Design the piece that joins a console drawer's lid to its right-hand friction hinge. Sizes are in mm with the lid shut: y forward and z up from the hinge axis, x from the drawer's centreline.

- Hinge: journal 9.94 in diameter; washers 16 across press on both sides of the piece, the inner one's face at x 189.
- Lid side: inner face at x 195; M3 screws at y 42 and 178, z -6.5, ending at x 192.
- Lid back: inner face at z 8.5, from y 18 forward; M3 screws at x 142.5 and 183.5, y 25, reaching 3 mm in.
- Lid front: inner face at z -14.5. The screen's brackets reach x 188.3.
- Stop: a fixed boss, 8 in diameter. With the lid open by 105° its centre lies, in the lid's own axes, at y -21, z -6.
- Spring: a 2.3 wire end enters at y -12.5, z 1.8.
- Load: 11.4 N m against the stop, if one hinge takes it all.
- 2,000 a year.

The piece must be flat where the washers rub, and strong at the tail that meets the stop. I laser cut it from 3 mm S355MC, the cold-forming grade, bend it once at a radius of one thickness, and blacken it. The journal has only 0.06 mm of play, which is finer than the laser holds, so the bore is cut small and reamed to 10 H8 before blackening.

The side plate lies at x 189 to 192. That leaves 3 mm to the lid's side, which weld nuts on the plate fill, so the side screws clamp solid metal. The plate runs forward as a blade to y 184, past the second side screw, and tapers from 14.5 to 10 mm high.

A flange bends inward under the lid's back as far as x 135. Its two M3 threads use the full 3 mm. The outer one's edge is 1 mm from the bend, which would pull a hole cut beforehand out of shape, so both are drilled and tapped after bending.

Behind the 10 mm bore, the tail's lower edge at z -2 lands on top of the boss. The load there is 11,400 / 21 = 543 N. The tail is weakest at the 2.5 mm hole for the spring's end, 8.5 mm nearer the hub: 543 x 8.5 / 42 = 110 MPa.

CAD program (CadQuery, mm):

```python
"""Right hinge arm. Runs up inside the lid to two side screws; its tail meets the stop."""

import math
import cadquery as cq

HEIGHT = 42.5
T = 1
HINGE_T = 3
HINGE_Z = 33
OPEN = 105
LID_HALF = 197
LID_THICK = 25
TOP = HEIGHT - HINGE_Z
LOW = TOP - LID_THICK
NOTCH_X = (132, 189)
NOTCH_Y = 18
SIDE_SCREW_Y = (42, 178, 308)
SIDE_SCREW_Z = -6.5
POST_BOSS_D = 8
HUB_D = 16
JOURNAL_D = 10
HINGE_ARM_X = LID_HALF - 5
COIL_R = 7
COIL_WIRE = 2.3
COIL_ANGLE = 3725
COIL_SLOPE = 8
COIL_REACH = 10.5
STOP_AT = (-21, -6)
HINGE_SCREW_X, HINGE_SCREW_Y = (142.5, 183.5), 25

coil_turn = math.radians(COIL_SLOPE - COIL_ANGLE - OPEN)
COIL_END = (
    COIL_REACH * math.cos(coil_turn) - COIL_R * math.sin(coil_turn),
    COIL_REACH * math.sin(coil_turn) + COIL_R * math.cos(coil_turn),
)  # on the lid

under, r, start, end, tip = TOP - T, HUB_D / 2 + 1, NOTCH_Y + 0.5, 54, SIDE_SCREW_Y[1] + 6
high, low, (tail, heel) = under - 2.5 * HINGE_T, LOW + 2, (STOP_AT[0], STOP_AT[1] + POST_BOSS_D / 2)
bend = 2 * HINGE_T  # outer radius of the fold

flange = (
    cq.Workplane("XZ", origin=(0, start, 0))
    .moveTo(HINGE_ARM_X, low)
    .lineTo(HINGE_ARM_X, under - bend)
    .tangentArcPoint((-bend, bend))
    .lineTo(NOTCH_X[0] + 3, under)
    .lineTo(NOTCH_X[0] + 3, under - HINGE_T)
    .lineTo(HINGE_ARM_X - bend, under - HINGE_T)
    .tangentArcPoint((HINGE_T, -HINGE_T))
    .lineTo(HINGE_ARM_X - HINGE_T, low)
    .close()
    .extrude(-(end - start))
)

side = cq.Workplane("YZ", origin=(HINGE_ARM_X, 0, 0))
plate = (
    side.polyline([
        (0, r), (tail - 4, heel + 5), (tail - 4, heel), (tail + 5, heel), (0, -r), (r, low), (end, low),
        (tip, SIDE_SCREW_Z - 5), (tip, SIDE_SCREW_Z + 5), (end, high), (start, high),
    ])
    .close()
    .extrude(-HINGE_T)
    .union(side.circle(r).extrude(-HINGE_T))
    .cut(side.circle(JOURNAL_D / 2).extrude(-HINGE_T))
)

side_screws = (
    side.pushPoints([(y, SIDE_SCREW_Z) for y in SIDE_SCREW_Y[:2]])
    .circle(4.5 / 2)  # DIN 929 weld nuts
    .extrude(-HINGE_T)
)
coil_hole = side.pushPoints([COIL_END]).circle((COIL_WIRE + 0.2) / 2).extrude(-HINGE_T)
hinge_screws = (
    cq.Workplane("XY", origin=(0, 0, under))
    .pushPoints([(x, HINGE_SCREW_Y) for x in HINGE_SCREW_X])
    .circle(3 / 2)
    .extrude(-HINGE_T)
)

result = flange.union(plate).cut(side_screws).cut(coil_hole).cut(hinge_screws)
```
